Users plug their gripper's wires and air lines into this panel on top of a robot's outer arm, and the arm's cable conduit enters through it. Positions count from the elbow axis, where the conduit's M32 fitting must sit so that the elbow only twists it. That fitting is 48 mm across.

Four M3 threads carry the panel, 24 mm to each side, 93 mm ahead and 23 mm behind. They sit in zinc-plated steel tabs, 12 mm wide, that reach 11 mm in under the panel's long edges. The panel must be earthed through these tabs, as 220 V motors run beneath it. A cover surrounds it with a window 130 x 62 mm, centred 35 mm ahead. The panel takes two M14 air fittings (17 mm hexagon), one M12 air fitting (14 mm hexagon), an M12 push button 19 mm across, an M12 lamp 16 mm across, and a 15-pole D-sub with screws 33.3 mm apart, fitted from behind. Someone may pull the conduit sideways with 100 N. The room is dry, and 600 are needed a year.

The panel is a flat plate full of holes, so it is laser-cut in one pass and powder-coated. The underside is masked at each corner, 14 mm along and 12 mm across, so that bare steel lies on the tabs and earths the panel. Sheet 1.5 mm thick suits the fittings' nuts. S355 resists a lasting dent round the conduit better than mild sheet; the 100 N pull is still to be tested.

It measures 128 x 60 mm with 6 mm corners, about 1 mm inside the window all round. Each fitting's round hole is 0.3 mm over its thread.

The conduit takes the rear end, so everything else shares the front. The two large air fittings stand foremost, 26 mm apart, which leaves a spanner room between their hexagons. The small air fitting and the lamp come next, 19 mm apart. The button sits 36 mm ahead of the axis, 3 mm clear of the conduit fitting. The D-sub lies lengthwise along one edge. Its shell opening and both screw holes merge into one cut-out, so no thin strips remain between them.

CAD program (FreeCAD, mm):

```python
"""Top panel."""

import FreeCAD as App
import Part
from FreeCAD import Vector

CLEAR = {3: 3.4, 4: 4.5, 5: 5.5, 6: 6.6, 8: 9.0, 10: 11.0}


def both_sides(*points):
    return [(x, side * y) for x, y in points for side in (1, -1)]


SHEET = 1.5
TOP_PANEL_X = -35
TOP_PANEL = (128, 60)
TOP_PANEL_R = 6
TOP_SCREWS = both_sides((-93, 24), (23, 24))
BOARD_HOLE = 3.2
AIR_6_THREAD, AIR_4_THREAD = 14, 12
BUTTON_THREAD, LAMP_THREAD = 12, 12
CONDUIT_END_THREAD = 32
PANEL_PLAY = 0.3
TOP_AIR_6, TOP_AIR_4, TOP_LAMP, TOP_BUTTON, TOP_DSUB = [(-79, 13), (-79, -13)], (-58, -3), (-58, 16), (-36, 6), (-43, -19)
DSUB_CUTOUT = (27.4, 9.8)
DSUB_SCREWS = 33.3


def discs(d, z0, z1, at):
    return [Part.makeCylinder(d / 2, z1 - z0, Vector(x, y, z0)) for x, y in at]


def slab(size, z0, z1, at, r):
    corner = Vector(at[0] - size[0] / 2, at[1] - size[1] / 2, z0)
    box = Part.makeBox(size[0], size[1], z1 - z0, corner)
    upright = [e for e in box.Edges if abs(e.Vertexes[0].Z - e.Vertexes[-1].Z) > (z1 - z0) / 2]
    return box.makeFillet(r, upright)


def slot(length, width, z0, z1, at):
    x0, x1 = at[0] - length / 2, at[0] + length / 2
    y, r = at[1], width / 2
    outline = Part.Wire([
        Part.LineSegment(Vector(x0, y - r, z0), Vector(x1, y - r, z0)).toShape(),
        Part.Arc(Vector(x1, y - r, z0), Vector(x1 + r, y, z0), Vector(x1, y + r, z0)).toShape(),
        Part.LineSegment(Vector(x1, y + r, z0), Vector(x0, y + r, z0)).toShape(),
        Part.Arc(Vector(x0, y + r, z0), Vector(x0 - r, y, z0), Vector(x0, y - r, z0)).toShape(),
    ])
    return Part.Face(outline).extrude(Vector(0, 0, z1 - z0))


panel = slab(TOP_PANEL, 0, SHEET, (TOP_PANEL_X, 0), TOP_PANEL_R)
holes = discs(CLEAR[3], 0, SHEET, TOP_SCREWS)
for thread, places in (
    (CONDUIT_END_THREAD, [(0, 0)]),
    (AIR_6_THREAD, TOP_AIR_6),
    (AIR_4_THREAD, [TOP_AIR_4]),
    (BUTTON_THREAD, [TOP_BUTTON]),
    (LAMP_THREAD, [TOP_LAMP]),
):
    holes += discs(thread + PANEL_PLAY, 0, SHEET, places)
holes.append(slab(DSUB_CUTOUT, 0, SHEET, TOP_DSUB, 2))
holes.append(slot(DSUB_SCREWS, BOARD_HOLE, 0, SHEET, TOP_DSUB))
for hole in holes:
    panel = panel.cut(hole)

result = panel.removeSplitter()
Part.show(result)
```
